Design the piece that holds a small motor and a propeller shaft in mesh, in each pod of a toy quadcopter. 400,000 are needed a year. Datum: the shaft's axis at the body's joint; x outward, z up.
1. Motor: 8.5 x 20 mm can at x −12.8, shaft down, front face at z −5.05. It goes in from above with its 4.3 mm pinion on, and its leads leave at the top.
2. Two bronze bushes, 4 mm outside and 2 mm long, at z −6 to −4 and 10.8 to 12.8.
3. Below, a gear of 11.4 mm radius turns with its rim's top at z −6.9 and the top of its 3.8 mm hub at z −6.5. In flight it lifts 0.5 mm, until the hub runs on the lower bush. A propeller hub turns above z 13.3.
4. The lower shell has 3.6 mm nests, floors at z −2.9, at (−27, 0) and (12.2, ±8.2). The pod cover's 3 mm bosses come down to z −0.85 over them, and 1.4 mm screws join the two.
5. Loads: 0.55 N of lift on the lower bush, 0.7 N at the gear teeth.

The gears mesh only if both axes keep their 12.8 mm, so one ABS moulding carries both seats and the mould fixes the distance.

A 1.15 mm plate links three feet, which the pod's own screws clamp between shell and cover. The motor's socket and the shaft's tower rise from it, tied by a web, and thin gussets run to the feet to stop rocking.

The seats are moulded 0.16 mm wide, with six sharp ribs in each. The ribs' crests lie 0.2 mm inside the part's diameter and flatten as it is pressed in. This absorbs moulding tolerance without splitting a wall of about 1 mm.

The lower bush goes in from below and stops on a step, so lift presses it home. Both bushes stand 0.2 mm proud, so gear and propeller can touch only bronze. The socket's floor has a 5.8 mm hole for the pinion, and its underside clears the gear by 0.8 mm at rest and 0.3 mm in flight. The mould parts under the plate and needs no slide.

The part in CadQuery (millimetres):

```python
"""Motor holder."""

import math
import cadquery as cq

DRAFT = 0.7
CLEAR = 1.6
BOSS, CUP, NEST = 3, 4.9, 0.8  # the pod cover's boss nests in a cup on the foot at x -27
MODULE = 0.4
PINION_TEETH = 8
GEAR_TEETH = 56
MOTOR_X = -MODULE * (PINION_TEETH + GEAR_TEETH) / 2
MOTOR_D = 8.5
MOTOR_Z = -5.05
GEAR_HUB_Z = (-9.3, -6.5)
END_FLOAT = 0.5  # over the gear's hub, and under the propeller's
BUSH_D, BUSH_LONG, BUSH_PROUD, BUSH_Z = 4, 2, 0.2, (GEAR_HUB_Z[1] + END_FLOAT, 10.8)
SEAT_PLAY, CRUSH_RIB, CRUSH = 0.16, (0.5, 60), 0.2  # the seats of motor and bushes are wide by the play; their ribs (depth, angle) are tight by twice the moulding tolerance
TOWER_D, TOWER_BORE, SOCKET_TOP = 6.2, 3.1, 5.5
POD_BOSSES, POD_SEAT, HOLDER_Z, EAR_D = ((-27, 0), (12.2, 8.2), (12.2, -8.2)), -2.9, (-2, -0.85), 3.5  # the holder stands on three feet
GUSSET = (1.1, 5)


def tan(degrees):
    return math.tan(math.radians(degrees))


def post(x, y, d, z0, z1, draft=DRAFT):
    """A round boss or pin of diameter d at z0 that widens toward z1."""
    plane = cq.Plane(origin=(x, y, z0), xDir=(0.6, 0.8, 0), normal=(0, 0, z1 - z0))
    high = abs(z1 - z0)
    body = cq.Solid.makeCone(d / 2, d / 2 + high * tan(draft), high) if draft else cq.Solid.makeCylinder(d / 2, high)
    return cq.Workplane(obj=body.moved(cq.Location(plane)))


def turned(*profile):
    """A body of revolution about z from its (radius, height) corners."""
    return cq.Workplane("XZ").polyline(profile).close().revolve(360, (0, 0, 0), (0, 1, 0))


def nest(x, y, d, floor):
    """The seat for the end of a boss of diameter d that comes from above, and its lead-in."""
    return post(x, y, d + 0.1, floor, floor + 2, 2).union(post(x, y, d, floor + NEST - 0.4, floor + NEST + 0.1, 35))


def crush_ribs(x, crest, count, z0, z1):
    """Sharp ribs round a seat, with a lead-in at z1. The part that is pressed in flattens their crests, which yield while the seat's wall sees about 11 MPa."""
    deep, angle = CRUSH_RIB
    sections = []
    for z, back in ((z0, 0), (z1 - math.copysign(0.5, z1 - z0), 0), (z1, 0.3)):
        half = (deep - back) * tan(angle / 2)
        sections.append(cq.Wire.makePolygon([(back, 0, z), (deep, -half, z), (deep, half, z)], close=True))
    rib = cq.Solid.makeLoft(sections, True)
    return cq.Workplane("XY").polarArray(crest / 2, 90 / count, 360, count).eachpoint(rib).translate((x, 0, 0))


low, high = HOLDER_Z
foot, top = BUSH_Z[0] + BUSH_PROUD, BUSH_Z[1] + BUSH_LONG - BUSH_PROUD
grow = lambda z: abs(z - low) * tan(DRAFT)
tower, socket, bore = TOWER_D / 2 + grow(top), MOTOR_D / 2 + 1.2 + grow(SOCKET_TOP), (MOTOR_D + SEAT_PLAY) / 2
seat, (neck, *wings), (thick, ridge) = (BUSH_D + SEAT_PLAY) / 2, POD_BOSSES, GUSSET
reach = math.hypot(*wings[0])

# from the tower to a foot
gusset = (
    cq.Workplane("XZ")
    .polyline([(2, high), (reach - BOSS / 2 - 0.3, high), (reach - BOSS / 2 - 0.4, high + 1.2), (TOWER_D / 2, ridge), (2, ridge)])
    .close()
    .extrude(1, both=True)
    .intersect(cq.Workplane("XY", origin=(0, 0, high)).rect(60, thick).extrude(ridge + 1 - high, taper=DRAFT))
)

# web between socket and tower
web = cq.Workplane("XY", origin=(MOTOR_X / 2 + 1, 0, high)).rect(6, thick).extrude(ridge - high, taper=DRAFT)

# gusset from the socket to the foot in the neck
neck_gusset = (
    cq.Workplane("XZ")
    .polyline([(neck[0] + 2, high), (MOTOR_X - 4.6, high), (MOTOR_X - 4.6, 2.5), (neck[0] + 2, high + 0.6)])
    .close()
    .extrude(1, both=True)
    .intersect(cq.Workplane("XY", origin=(0, 0, high)).rect(60, thick).extrude(4 - high, taper=1))
)

holder = cq.Workplane("XY")
for x, y in POD_BOSSES:
    ear = (
        cq.Workplane("XY", origin=(x / 2, y / 2, low))
        .slot2D(math.hypot(x, y) + EAR_D + 0.1, EAR_D + 0.1, math.degrees(math.atan2(y, x)))
        .extrude(high - low)
    )
    holder = holder.union(ear).union(post(x, y, EAR_D, POD_SEAT, low, 0))
holder = (
    holder.union(post(*neck, CUP + 0.2, low, high + NEST, -DRAFT))
    .union(turned((0, foot), (tower - grow(foot), foot), (tower, low), (TOWER_D / 2, top), (0, top)))
    .union(
        turned(
            (0, MOTOR_Z - 1.05),
            (socket - grow(MOTOR_Z - 1.05), MOTOR_Z - 1.05),
            (socket, low),
            (socket - grow(SOCKET_TOP), SOCKET_TOP),
            (0, SOCKET_TOP),
        ).translate((MOTOR_X, 0, 0))
    )
    .union(web)
)
for x, y in wings:
    holder = holder.union(gusset.rotate((0, 0, 0), (0, 0, 1), math.degrees(math.atan2(y, x))))
holder = holder.union(neck_gusset)

step, waist = (BUSH_Z[0] + BUSH_LONG, BUSH_Z[1]), TOWER_BORE / 2
holder = holder.cut(
    turned(
        (0, foot),
        (seat + 0.2, foot),
        (seat, foot + 0.25),
        (seat, step[0]),
        (waist - 0.08, step[0]),
        (waist - 0.12, low),
        (waist, step[1]),
        (seat, step[1]),
        (seat, top - 0.25),
        (seat + 0.2, top),
        (0, top),
    )
).cut(
    turned(
        (0, -8),
        (2.9, -8),
        (2.9, MOTOR_Z),
        (bore, MOTOR_Z),
        (bore + 0.1, SOCKET_TOP - 0.4),
        (bore + 0.3, SOCKET_TOP),
        (0, SOCKET_TOP),
    ).translate((MOTOR_X, 0, 0))
)
holder = (
    holder.union(crush_ribs(MOTOR_X, MOTOR_D - CRUSH, 6, MOTOR_Z, SOCKET_TOP - 0.5))
    .union(crush_ribs(0, BUSH_D - CRUSH, 6, step[0], foot + 0.05))
    .union(crush_ribs(0, BUSH_D - CRUSH, 6, step[1], top - 0.05))
)
for x, y in POD_BOSSES:
    holder = holder.cut(post(x, y, CLEAR, POD_SEAT, high, 0))
holder = holder.cut(nest(*neck, BOSS, high))

result = holder
```
